Before a small hole in copper strip is tapped M3, its upper edge needs a chamfer of 0.3 mm. A punch presses it in at each stroke of a stamping die.

Datum: the underside of the hardened plate that backs the punch; depths count downwards.

- Punch holder: depth 0 to 25 mm, with a 5 mm hole that opens to 7.5 mm over the top 5 mm.
- Stripper: 25 mm thick, with a 5.04 mm guide hole. At the bottom of the stroke its underside lies on the strip.
- Strip: top face at 80 mm depth at the bottom of the stroke; 2.5 mm thick, with a 2.75 mm hole on the punch's axis.
- Anvil: chamfers the hole's lower edge in the same stroke; its tip stands 1 mm into the hole from below, up to 81.5 mm depth.
- Load: about 2 kN down, 50 times a minute; on the way up the punch must not stay behind in the strip.
- It is taken out for regrinding from time to time.
- Yearly need: 12.

The chamfer is 0.3 mm on a 2.75 mm hole, so the punch must measure 3.35 mm across where it meets the strip's top face at 80 mm depth. A 45 degree cone does this. It runs 1 mm further, to 81 mm, and ends in a flat of 1.35 mm, so that it enters the hole freely and stays 0.5 mm clear of the anvil's tip.

The shank stays 5 mm thick down to the cone, so the stripper can guide it close to the work. 2 kN over its 19.6 mm² is about 100 MPa, and the free length between holder and stripper is only 30 mm, so buckling is no concern.

A head, 7 mm across and 5 mm high, hangs in the holder's recess and pulls the punch back up. The backing plate takes the push, and the punch comes out once that plate is off. Each regrind makes the chamfer shallower by the length that it takes off, and after 0.3 mm none would be left. So the head's underside is ground back by the same amount, and a shim of that thickness goes between head and backing plate.

The cone's edge has to stay crisp in use, so the steel is M2, turned, hardened to 62 HRC and ground.

The part in FreeCAD (millimetres):

```python
"""Chamfer punch."""

import FreeCAD as App
import Part
from FreeCAD import Vector

STRIP_T = 2.5
STRIPPER_TRAVEL = 5
SMALL_D = 2.75
PARALLEL_H, SHOE_T, DIE_BACKING_T, DIE_T = 55, 40, 12, 25
STRIPPER_T = 25
STRIPPER_BACKING_T = 17
SPRING_GAP = 18
HOLDER_T = 25
Z_BACKING = PARALLEL_H + SHOE_T
Z_DIE = Z_BACKING + DIE_BACKING_T
Z_STRIP = Z_DIE + DIE_T
Z_STRIPPER = Z_STRIP + STRIP_T - STRIPPER_TRAVEL
Z_STRIPPER_BACKING = Z_STRIPPER + STRIPPER_T
Z_GAP = Z_STRIPPER_BACKING + STRIPPER_BACKING_T
Z_HOLDER = Z_GAP + SPRING_GAP
Z_PUNCH_BACKING = Z_HOLDER + HOLDER_T
HEAD_H = 5
COIN_L = Z_PUNCH_BACKING - Z_STRIP - STRIP_T  # just reaches the top of the strip
SHANK_D = 5
SHANK_HEAD_D = 7
HOLE_CHAMFER = 0.3

cone = (SHANK_D - SMALL_D) / 2 - HOLE_CHAMFER + 1
z_tip = -COIN_L - 1
z_shank = z_tip + cone

tip = Part.makeCone(SHANK_D / 2 - cone, SHANK_D / 2, cone, Vector(0, 0, z_tip))
shank = Part.makeCylinder(SHANK_D / 2, -HEAD_H - z_shank, Vector(0, 0, z_shank))
head = Part.makeCylinder(SHANK_HEAD_D / 2, HEAD_H, Vector(0, 0, -HEAD_H))
punch = shank.multiFuse([tip, head]).removeSplitter()

result = punch
Part.show(result)
```
